- Job: carry one side of a pull-out work surface in a cabinet, guide it and stop it at both ends. The same part should serve left and right.
- Datum (mm): x from the cabinet's mid-width, y forward from its rear, z up from its underside.
- Work surface: 400 wide, underside at z 470, travel 220 forward. Its front edge goes from y 610 to y 830.
- On each side of it a round screw head, 7 across, stands out from x 200 to 204 at y 270, z 480 when shut.
- Support: a steel flange of the cabinet wall, underside at z 497.6, from x 164 outward, y 4 to 582. On the +x side it has a hole for a drain hose, 26 across, centred at x 232, y 420, which must stay open.
- Room: the cabinet front's inner face is at y 584.8; a partition roof lies below at z 466 and turns up at y 175.
- Load: 30 N on the front edge when out, plus the surface's own 17 N, centred at y 622.
- Indoors, with occasional drips of water, ethanol or oil.
- 500 a year, two per cabinet.

Pulled out, the surface wants to tip forward over the runner's front end, so the runner must hold its rear down as well as carry it. A Z section does both. It is laser cut and folded from 1.21 mm steel, welded under the wall's flange and powder coated with the cabinet.

The 16 mm foot carries the surface at z 470, and the web stands 1 mm beside it as a guide. The 18 mm upper flange gives room for the welds.

A slot in the web, 8 x 227 mm, takes the 7 mm screw head. Its ends set the travel: 227 - 7 = 220 mm. Its upper edge holds the rear down. With the runner ending at y 580, the load acts 250 mm in front of it and the screws 90 mm behind: (30 x 250 + 17 x 42) / 90 / 2 = 46 N on each screw. A shorter runner would raise that.

The slot is centred on the 400 mm length, so the same piece turned half round fits the other side.

The part in FreeCAD (millimetres):

```python
"""Runner, drawn on the +x side. The origin lies at x 0, y 380, z 470 from the cabinet's datum."""

import FreeCAD as App
import Part
from FreeCAD import Vector

T = 1.21  # sheet thickness
BASE_H = 500
SHELF_W = 400
SHELF_Z = 470
SHELF_TRAVEL = 220


def fillet_bends(shape, corners, radius):
    """Round the edges along y whose middles lie at the given corners."""
    edges = [e for e in shape.Edges if any(e.CenterOfMass.distanceToPoint(c) < 0.001 for c in corners)]
    return shape.makeFillet(radius, edges)


def slot(centre, length, width, depth):
    """A slot along y, cut along x to the given depth on both sides of its centre."""
    r = width / 2
    h = length / 2 - r
    start = centre - Vector(depth, 0, 0)
    a, b = start + Vector(0, -h, -r), start + Vector(0, h, -r)
    c, d = start + Vector(0, h, r), start + Vector(0, -h, r)
    outline = Part.Wire([
        Part.LineSegment(a, b).toShape(),
        Part.Arc(b, start + Vector(0, h + r, 0), c).toShape(),
        Part.LineSegment(c, d).toShape(),
        Part.Arc(d, start + Vector(0, -h - r, 0), a).toShape(),
    ])
    return Part.Face(outline).extrude(Vector(2 * depth, 0, 0))


x, top = SHELF_W / 2 + 1, BASE_H - 2 * T - SHELF_Z

# Sheet folded square
line = [(x + 18, top), (x, top), (x, 0), (x - 16, 0)]
other = [(x - 16, -T), (x + T, -T), (x + T, top - T), (x + 18, top - T)]
points = [Vector(px, -200, pz) for px, pz in line + other]
piece = Part.Face(Part.makePolygon(points + points[:1])).extrude(Vector(0, 400, 0))
piece = fillet_bends(piece, [Vector(x + T, 0, top - T), Vector(x, 0, 0)], T)
piece = fillet_bends(piece, [Vector(x, 0, top), Vector(x + T, 0, -T)], 2 * T)

piece = piece.cut(slot(Vector(x, 0, 10), SHELF_TRAVEL + 7.1, 8, 3))

result = piece
Part.show(result)
```
